Four of these carry a pool cleaner, 80,000 a year, and the front two are also driven, by up to 2 N m each. From the tyre's inboard face outward, the wheel holds two ball bearings, 12.7 × 28.6 × 6.35 mm, with outer faces at −2.5 and 16.5 mm; a soft tyre, 175 mm across and 25 mm wide, on a 170 mm seat; and a snap-on cap, 129 mm across, seated at 13.3 mm with six tabs. A steel pinion of 13 teeth (module 0.8, 20°, shift 0.3) lies between 1 and 9 mm, parallel to the axle and 67.6 mm from it, and must turn the wheel at 14:1 in its own sense, in water with sand and without grease; the body's flank is 4.6 mm inboard.

A 14:1 ratio in the same sense at 67.6 mm centres means inside teeth: 182 of them at module 0.8, moulded into the wheel. Acetal runs wet against steel without grease. At 2 N m the tooth load is 2 / 0.0728 = 27 N over 6.5 mm of engaged width, about 17 MPa with the load at a tooth's tip.

Sand gets in, so I leave 0.3 mm of backlash and 0.6 mm beyond the pinion's tips. The ring must shrink round, so the mould feeds the hub all the way round and the sprue is drilled out afterwards.

The hub presses on the bearings by 0.06 mm, against a shoulder between them. A 2.3 mm web with six ribs joins hub and rim, and its back lies 2 mm clear of the pinion's end. Six windows through the web form ledges for the cap's tabs, and let the mould reach behind them.

All four wheels have teeth, which saves a second mould.

The part in CadQuery (millimetres):

```python
"""Wheel."""

import math
import cadquery as cq

TYRE_D = 175
TYRE_W = 25
TREAD = 2.4
TYRE_LIP = 2.5
TYRE_LIP_R = 79
RIM_R = TYRE_D / 2 - TREAD
WHEEL_WALL, WEB_Z, HUB_D, HUB_Z0, HUB_Z1 = 2.3, 11, 33, -2.5, 16.5
HUB_BORE, HUB_PRESS = 25, 0.06  # the shoulder between the bearings, and their grip on the diameter
WHEEL_RIBS, RIB_R, RIB_SIZE, RIB_H = 6, 36, (41, 1.6), 9
CAP_R = 64.5
CAP_Z = 17.8
CAP_FOOT_Z = WEB_Z + WHEEL_WALL
CAP_TABS = 6
TAB_ANGLE = 7
TAB_T = 1
TAB_BARB = 0.5
CATCH_Z = WEB_Z + 1.4
BEARING_D = 28.6
BEARING_W = 6.35
MODULE = 0.8
RING_TEETH = 182
SHIFT = 0.3
BACKLASH = 0.3
PRESSURE_ANGLE = 20
RING_Z0, RING_Z1, ROOT_ROOM = 2.5, 10.5, 0.6  # the room under the pinion's tips takes run-out and sand


def polar(radius, degrees):
    return cq.Vector(radius * math.cos(math.radians(degrees)), radius * math.sin(math.radians(degrees)))


def involute_teeth(teeth, root, tip, thickness):
    """A toothed outline between two radii; thickness is that of a tooth on the pitch circle. The first tooth lies on +x."""
    pitch, alpha = MODULE * teeth / 2, math.radians(PRESSURE_ANGLE)
    base = pitch * math.cos(alpha)

    def half_angle(radius):
        a = math.acos(min(base / radius, 1))
        return math.degrees(thickness / (2 * pitch) + math.tan(alpha) - alpha - math.tan(a) + a)

    foot = max(root, base)
    flank = [(r, half_angle(r)) for r in (foot, (foot + tip) / 2, tip)]
    step, edges = 360 / teeth, []
    for k in range(teeth):
        rising, falling = [[polar(r, k * step + s * a) for r, a in flank] for s in (-1, 1)]
        gap = [polar(r, k * step + a) for r, a in ((foot, flank[0][1]), (root, flank[0][1]), (root, step - flank[0][1]), (foot, step - flank[0][1]))]
        edges += [cq.Edge.makeThreePointArc(*rising), cq.Edge.makeLine(rising[-1], falling[-1]), cq.Edge.makeThreePointArc(*falling[::-1])]
        edges += [cq.Edge.makeLine(a, b) for a, b in zip(gap, gap[1:]) if a != b]
    return cq.Wire.assembleEdges(edges)


TOOTH = MODULE * (math.pi / 2 + 2 * SHIFT * math.tan(math.radians(PRESSURE_ANGLE)))
RING_TIP = MODULE * (RING_TEETH / 2 - 0.85 + SHIFT)
RING_ROOT = MODULE * (RING_TEETH / 2 + 1 + SHIFT) + ROOT_ROOM


def round_the_cap(angle, *profile):
    """A profile of (radius, height) points, swept through an angle at each of the cap's tabs."""
    sector = cq.Workplane("XZ").polyline(profile).close().revolve(angle, (0, 0, 0), (0, 1, 0)).val()
    return (
        cq.Workplane("XY")
        .polarArray(0, 180 / CAP_TABS - angle / 2, 360, CAP_TABS)
        .eachpoint(lambda loc: sector.moved(loc))
    )


def catch_windows():
    """The openings in the web for the cap's tabs, each with a ledge that the mould reaches from behind."""
    inner, back = CAP_R - TAB_T - 1, CAP_R + TAB_BARB + 0.3
    return round_the_cap(TAB_ANGLE + 2, (inner, WEB_Z - 1), (back, WEB_Z - 1), (back, CATCH_Z), (CAP_R + 0.1, CATCH_Z), (CAP_R + 0.1, CAP_FOOT_Z),
        (inner, CAP_FOOT_Z))


face, web, hub, seat = TYRE_W - TYRE_LIP, CAP_FOOT_Z, HUB_D / 2, (BEARING_D - HUB_PRESS) / 2
ring, pocket = RING_ROOT + 1.5, CAP_R + TAB_BARB + 0.1
wheel = (
    cq.Workplane("XZ")
    .polyline([
        (RIM_R, RING_Z0), (RIM_R - 0.2, face), (TYRE_LIP_R - 0.2, face), (TYRE_LIP_R - 0.4, face + 1.5), (76.5, face + 1.5),
        (pocket + 0.08, CAP_Z), (pocket, web), (hub, web),  # rim, dished face and pocket for the cap
        # The bearings lie against the shoulder between them, and the axle's collar and washer keep them there
        (hub - 0.1, HUB_Z1), (seat + 0.4, HUB_Z1), (seat, HUB_Z1 - 0.5), (seat, HUB_Z1 - BEARING_W), (HUB_BORE / 2, HUB_Z1 - BEARING_W),
        (HUB_BORE / 2, HUB_Z0 + BEARING_W), (seat, HUB_Z0 + BEARING_W), (seat, HUB_Z0 + 0.5), (seat + 0.4, HUB_Z0), (hub - 0.25, HUB_Z0),
        (hub, WEB_Z),
        (67.4, WEB_Z), (67.6, 16.2), (RING_TIP - 0.9, 18.4), (RING_TIP - 0.5, RING_Z1 + 1), (RING_TIP - 0.3, RING_Z1),
        (ring - 1, RING_Z1), (ring - 1, RING_Z0), (ring, RING_Z0), (ring + 0.35, face - WHEEL_WALL),  # gear ring
        (RIM_R - WHEEL_WALL - 0.2, face - WHEEL_WALL), (RIM_R - WHEEL_WALL + 0.1, RING_Z0),
    ])
    .close()
    .revolve(360, (0, 0, 0), (0, 1, 0))
)
ribs = (
    cq.Workplane("XY", origin=(0, 0, WEB_Z))
    .workplane(invert=True)
    .polarArray(RIB_R, 0, 360, WHEEL_RIBS)
    .rect(*RIB_SIZE)
    .extrude(RIB_H, taper=1)
)
wheel = wheel.union(ribs)
wheel = wheel.union(round_the_cap(TAB_ANGLE + 2, (pocket + 0.5, web), (CAP_R + 0.1, web), (pocket + 0.5, CAP_Z - 0.5)))  # leads each tab to its window
wheel = wheel.cut(catch_windows())
teeth = cq.Solid.extrudeLinear(
    cq.Wire.makeCircle(ring - 0.5, cq.Vector(0, 0, 0), cq.Vector(0, 0, 1)),
    [involute_teeth(RING_TEETH, RING_TIP, RING_ROOT, TOOTH + BACKLASH)],
    cq.Vector(0, 0, RING_Z1 - RING_Z0),
)
wheel = wheel.union(cq.Workplane(obj=teeth).translate((0, 0, RING_Z0)), clean=False)

result = wheel
```
